Grass and splashing water must stay out of a mower's electronics where the cutter motor's cup passes through the floor. The cup moves up and down by 40 mm, by hand, a few times a season, and doesn't turn. Please design the flexible seal.

Heights are from the top of a fixed round collar on the floor's inner side: 107 mm inside and 112 mm outside at its top, both widening downward by 1° a side, 11.5 mm tall. The cup runs in its middle, 74 mm across at the bottom and 76 mm at the top. Its bottom face moves between -29 and -69 mm. A flat guard is screwed up against that face, and outside a radius of 34.8 mm the cup's edge is relieved by 1.04 mm. At the lowest setting the cup's own flange comes down to 4 mm above the collar. Outdoor temperatures, wet clippings, 30,000 pieces a year.

A sliding lip would wear on grit, so I join cup and collar with a folded sleeve that has no rubbing seal. EPDM stands weather and wet, and a 1.3 mm skin folds easily.

At the lowest setting the skin must span about 69 mm between the cup's lower edge and the collar's top. With three folds it is over 90 mm long, so it is never pulled tight. The folds lie between radii of 40 and 52.3 mm: just over 2 mm clear of the cup, and 1.2 mm clear of the collar's inside.

At the lower end a lip turns in under the cup. It is 1.3 mm thick in a relief of 1.04 mm, so the guard squeezes it by a fifth and no extra ring is needed. At the top the skin passes over the collar and ends in a cuff round its outside, moulded 0.13 mm tight on the radius. The cuff is long enough for a 4.8 mm cable tie. Being rubber, the piece strips off its mandrel despite the folds.

CAD program (FreeCAD, mm):

```python
"""Bellows, as moulded, for the cup's highest setting. z is the height above the ground: the collar's top, from which the brief counts, is at z = 111 (WELL_Z)."""

import math
import FreeCAD as App
import Part
from FreeCAD import Vector

DRAFT = 1.5
CUP_D = 76
CUP_BOTTOM = 82
CUP_TOP = 157.5
WELL_D = 112
WELL_Z = 111
CUFF_Z = 104
CUFF_R = 34.8
CUFF_GRIP = 0.15
BELLOWS_T = 1.3


def lean(height, degrees=DRAFT):
    return abs(height) * math.tan(math.radians(degrees))


def cup_radius(z):
    return CUP_D / 2 - lean(CUP_TOP - z, 0.7)


def bellows_line():
    """The inner skin, from the lip that the guard clamps under the cup to the cuff round the well."""
    low, cuff, folds, root, crest = cup_radius(CUP_BOTTOM + 3), WELL_D / 2 + BELLOWS_T - CUFF_GRIP, 3, 40, 51
    z0, top = CUP_BOTTOM + 3.5, WELL_Z + BELLOWS_T
    pitch = (CUFF_Z - z0) / folds
    line = [(CUFF_R + 0.1, CUP_BOTTOM + BELLOWS_T), (low, CUP_BOTTOM + BELLOWS_T), (low, z0 + 1.2)]
    for z in (z0 + k * pitch for k in range(folds)):
        line += [(crest, z + pitch / 2 - 0.5), (crest, z + pitch / 2 + 0.5), (root, z + pitch - 1.8), (root, z + pitch + 1.8)]
    return [*line[:-1], (root, top), (cuff, top), (cuff + lean(top - CUFF_Z, 1), CUFF_Z)]


def bellows_outline(thick=BELLOWS_T):
    line = [Vector(r, 0, z) for r, z in bellows_line()]
    outward = [Vector((b - a).z, 0, -(b - a).x).normalize() for a, b in zip(line, line[1:])]
    pairs = zip([outward[0], *outward], [*outward, outward[-1]])
    return [*line, *[p + (a + b) * (thick / (1 + a.dot(b))) for p, (a, b) in zip(line, pairs)][::-1]]


outline = bellows_outline()
profile = Part.Face(Part.makePolygon([*outline, outline[0]]))
bellows = profile.revolve(Vector(0, 0, 0), Vector(0, 0, 1), 360)

result = bellows
Part.show(result)
```
